- Carries a length of gear rack on the side of a welded steel box spine, and sets how deep the pinion meshes.
- Datum: x = 0 on the spine's wall, z = 0 on the rack's row of screws.
- The rack is 24 wide and bears at x = 16, in one plane with the guide rails' seats. Its teeth point down and its flat back is at z = 9. Its M6 screws are 160 apart and reach 13 mm past its bearing face.
- The whole rack is 6240 long; seats butt end to end under it.
- A rail's seat begins at z = 35.
- Load: 4500 N along the rack at the peak. The 20 degree teeth also push the rack upward.
- The spine's wall is not flat after welding.
- 39 a year.

The spine warps when it is welded, so the rack cannot bear on its wall. Seats of S235 flat are welded on first, and then milled, drilled and tapped in place in one set-up with the rails' seats. That makes the mesh a matter of milling, not of welding.

The teeth push the rack up with 4500 x tan 20° = 1640 N. A shoulder stands 5 mm above the bearing face at z = 9, so the rack's back rests on steel and the screws only clamp. The shoulder is 7 mm thick and ends at z = 16, well below the rail's seat.

Each seat is 480 mm long, three screw pitches, so the 160 mm spacing runs on across the joints and 13 seats make up 6240 mm. The M6 threads go through the full 16 mm, more than the 13 mm that the screws reach.

The part in build123d (millimetres):

```python
"""Rack seat."""

from build123d import *

SEAT_T, SEAT_L, SHOULDER = 16, 480, 5
RACK_SEAT = (-9, 16)
RACK_BACK = 22
RACK_HOLE, RACK_PITCH = 13, 160  # screws: above the pitch line, and apart
COARSE = {3: 0.5, 4: 0.7, 5: 0.8, 6: 1, 8: 1.25, 10: 1.5, 12: 1.75, 16: 2}
LEFT = (-1, 0, 0)
CUT = Mode.SUBTRACT
HOLE_TABLE = []  # every hole that is drawn, for the programs


def block(xs, ys, zs, mode=Mode.ADD):
    """A box between limits; a single number is a size about the origin."""
    spans = [sorted(s) if isinstance(s, tuple) else (-s / 2, s / 2) for s in (xs, ys, zs)]
    with Locations(tuple(a for a, _ in spans)):
        Box(*(b - a for a, b in spans), align=Align.MIN, mode=mode)


def holes(d, points, way, depth, blind=False, sink=0, **how):
    """Holes from points along a way. A blind one ends in the drill's point, under a thread after three pitches of core."""
    r = d / 2
    half = [(0, 0), (sink / 2, 0), (r, sink / 2 - r)] if sink else [(0, 0), (r, 0)]
    half.append((r, depth))
    if blind and "pitch" in how:
        r = core(d, how["pitch"]) / 2
        half += [(r, depth), (r, depth + 3 * how["pitch"])]
    half.append((0, half[-1][1] + (0.6 * r if blind and not how.get("flat") else 0)))
    drill = Solid.revolve(Face(Wire.make_polygon([(a, 0, b) for a, b in half])), 360, Axis.Z)
    add([drill.moved(Plane(p, z_dir=way).location) for p in points], mode=CUT)
    HOLE_TABLE.extend(dict(d=d, at=Vector(p), way=Vector(way), depth=depth, blind=blind, sink=sink, **how) for p in points)


def tapped(m, points, way, depth, blind=False, pitch=None):
    holes(m, points, way, depth, blind, pitch=pitch or COARSE[m])


def core(m, pitch):
    return round(m - pitch + 0.01, 1)


def row(pitch, count):
    return [pitch * (k - (count - 1) / 2) for k in range(count)]


with BuildPart() as seat:
    block((0, SEAT_T), SEAT_L, RACK_SEAT)
    block((0, SEAT_T + SHOULDER), SEAT_L, (RACK_BACK - RACK_HOLE, RACK_SEAT[1]))
    tapped(6, [(SEAT_T, y, 0) for y in row(RACK_PITCH, SEAT_L // RACK_PITCH)], LEFT, SEAT_T)

result = seat.part
```
